The front of a driverless tractor's electronics tower needs a weatherproof cover that is also the operator's desk. Distances are forward of the rear axle, heights above the floor.

- It closes the tower from 970 forward to the nose's face at 1,450, and from the nose cover's top at 560 up to a sheet cap. The cap's underside is 1,416.5 high and laps it from 970 to 1,000.
- Side covers leave 497 each side, 362 at their front edges.
- Four M6 brackets stand behind the front face, 270 each side, 650 and 900 high.
- It carries a screen (280 × 180 mm, 1.2 kg, VESA 75), two emergency stops, key switch, reset button and speaker, all facing a standing person, and a socket on the right side. All but the screen have M22 barrels 30 mm deep.
- Wiring inside reaches 1,060 at all heights up to 1,340.
- Sun, rain and knocks; 150 a year.

At 150 a year a shell this size suits vacuum forming over one tool. ASA stands up to sun and rain. The wall is 3 mm.

The shell is drawn 480 mm deep, toward the front. Its sides and top therefore lean by 3 degrees to leave the tool, and its edges are rounded by 30 to 90 mm so the sheet doesn't thin at sharp corners. The top rises toward the rear and ends 4.5 mm under the cap, so rain runs forward and off. Its rear edge stands 512 mm above the upper screws, so 40 degrees of warming lift it 2 mm (512 × 0.000095 × 40), and the brackets may sit another 2 mm high. That still leaves 0.5 mm; a top 4 mm higher would have only that 0.5 mm to begin with, and would push against the cap.

Above 1,010 mm the front slopes back at about 39 degrees as a desk 350 mm long. The screen sits in its middle, with an emergency stop low on each side and key and reset above them.

Barrel holes are 22.5 mm. The four fixing holes are 10 mm for M6 screws with wide collars, which lets the plastic grow in the sun.

The part in CadQuery (millimetres):

```python
"""Console."""

import math
import cadquery as cq

HALF_WIDTH = 500
TOWER_Z = 1410
SKIN, DRAFT = 3, 3  # wall and draft of the vacuum-formed covers
SLOPE = math.tan(math.radians(DRAFT))
COVER_DEPTH = 138
COVER_RIM_X = HALF_WIDTH - COVER_DEPTH
CHEEK_FRONT = [(1395, 470), (1190, 785), (945, TOWER_Z)]  # y, z
COVER_HOLE = 10  # round an M6 screw with a wide collar: 2 mm each way for the weldment's scatter and the skin's growth in the sun
PANEL_HOLE = 22.5  # for every button, lamp and socket with an M22 barrel
CONSOLE_RIM_Y, CONSOLE_Z, NOSE_Y = 970, 562, 1450
CONSOLE_FACE = [(NOSE_Y, 1010), (1175, 1230), (1085, TOWER_Z - 4)]  # y, z; the top is 4 lower than the tower, as sun and high brackets lift it toward the cap
CONSOLE_EDGE_R, CONSOLE_KNEE_R = 30, 90
CONSOLE_SCREWS = [(x, z) for x in (-270, 270) for z in (650, 900)]
CLEAR = {3: 3.4, 4: 4.5, 5: 5.5, 6: 6.6, 8: 9, 10: 11, 12: 13.5, 16: 17.5}


def shifted(points, distance):
    """The corners of an anticlockwise outline with each side moved inward."""
    sides = []
    for (ax, ay), (bx, by) in zip(points, points[1:] + points[:1]):
        length = math.hypot(bx - ax, by - ay)
        nx, ny = (ay - by) / length, (bx - ax) / length
        sides.append((nx, ny, nx * ax + ny * ay + distance))
    return [((c * e - b * f) / (a * e - b * d), (a * f - c * d) / (a * e - b * d)) for (a, b, c), (d, e, f) in zip(sides[-1:] + sides, sides)]


CONSOLE_SIDE = cq.Plane(origin=(COVER_RIM_X - 3, CHEEK_FRONT[2][0], TOWER_Z), normal=(1, SLOPE, 0.36 * SLOPE))


def console_body(inset=0):
    past = 10 * inset
    back = CONSOLE_RIM_Y - 60
    corners = [(back, 400), (NOSE_Y, 400), *CONSOLE_FACE, (back, CONSOLE_FACE[2][1] + (CONSOLE_FACE[2][0] - back) * SLOPE)]
    corners = shifted(corners, inset)
    radii = [CONSOLE_KNEE_R - inset, CONSOLE_KNEE_R + inset, CONSOLE_EDGE_R + 10 - inset]

    body = cq.Workplane("YZ").polyline(corners).close().extrude(HALF_WIDTH)
    for (y, z), radius in zip(corners[2:5], radii):
        body = body.edges(cq.selectors.NearestToPointSelector((HALF_WIDTH / 2, y, z))).fillet(radius)

    beyond_side = cq.Workplane(CONSOLE_SIDE).workplane(offset=-inset).rect(4000, 4000).extrude(1000)
    body = body.cut(beyond_side)
    # the front edge leads the fillet all the way up the side
    body = body.edges(cq.selectors.NearestToPointSelector((COVER_RIM_X, NOSE_Y, 700))).fillet(CONSOLE_EDGE_R - inset)
    body = body.mirror("YZ", union=True)

    room = cq.Workplane(origin=(-HALF_WIDTH, CONSOLE_RIM_Y - past, CONSOLE_Z - past)).box(2 * HALF_WIDTH, 1000, 1000, centered=False)
    return body.intersect(room)


def on_console_side(y, z):
    normal, origin = CONSOLE_SIDE.zDir, CONSOLE_SIDE.origin
    x = origin.x - ((y - origin.y) * normal.y + (z - origin.z) * normal.z) / normal.x
    return cq.Plane(origin=(x, y, z), normal=normal)


# the console's sloping desk, measured from its middle; x runs to the left, y up the slope
(low_y, low_z), (high_y, high_z) = CONSOLE_FACE[:2]
DESK = cq.Plane(
    origin=(0, (low_y + high_y) / 2, (low_z + high_z) / 2),
    xDir=(-1, 0, 0),
    normal=(0, high_z - low_z, low_y - high_y),
)
VESA = 75  # VESA 75
STOPS = [(-255, -95), (255, -95)]
KEY, RESET, SCREEN = (255, 30), (-255, 30), (0, 0)
SOCKET_PLACE = on_console_side(1255, 810)
SPEAKER = (0, 780)
BORE_DEPTH = SKIN + 2

cover = console_body().cut(console_body(SKIN))

# desk: buttons, key, screen cable and screen screws
desk_holes = (
    cq.Workplane(DESK)
    .pushPoints([*STOPS, KEY, RESET, SCREEN])
    .circle(PANEL_HOLE / 2)
    .extrude(-BORE_DEPTH)
)
screen_holes = cq.Workplane(DESK).rarray(VESA, VESA, 2, 2).circle(CLEAR[4] / 2).extrude(-BORE_DEPTH)

# right side: socket
socket_hole = cq.Workplane(SOCKET_PLACE).circle(PANEL_HOLE / 2).extrude(-BORE_DEPTH)

# front: speaker and cover screws
front = cq.Workplane("XZ", origin=(0, NOSE_Y, 0))
speaker_hole = front.pushPoints([SPEAKER]).circle(PANEL_HOLE / 2).extrude(BORE_DEPTH)
screw_holes = front.pushPoints(CONSOLE_SCREWS).circle(COVER_HOLE / 2).extrude(BORE_DEPTH)

for holes in (desk_holes, screen_holes, socket_hole, speaker_hole, screw_holes):
    cover = cover.cut(holes)

result = cover
```
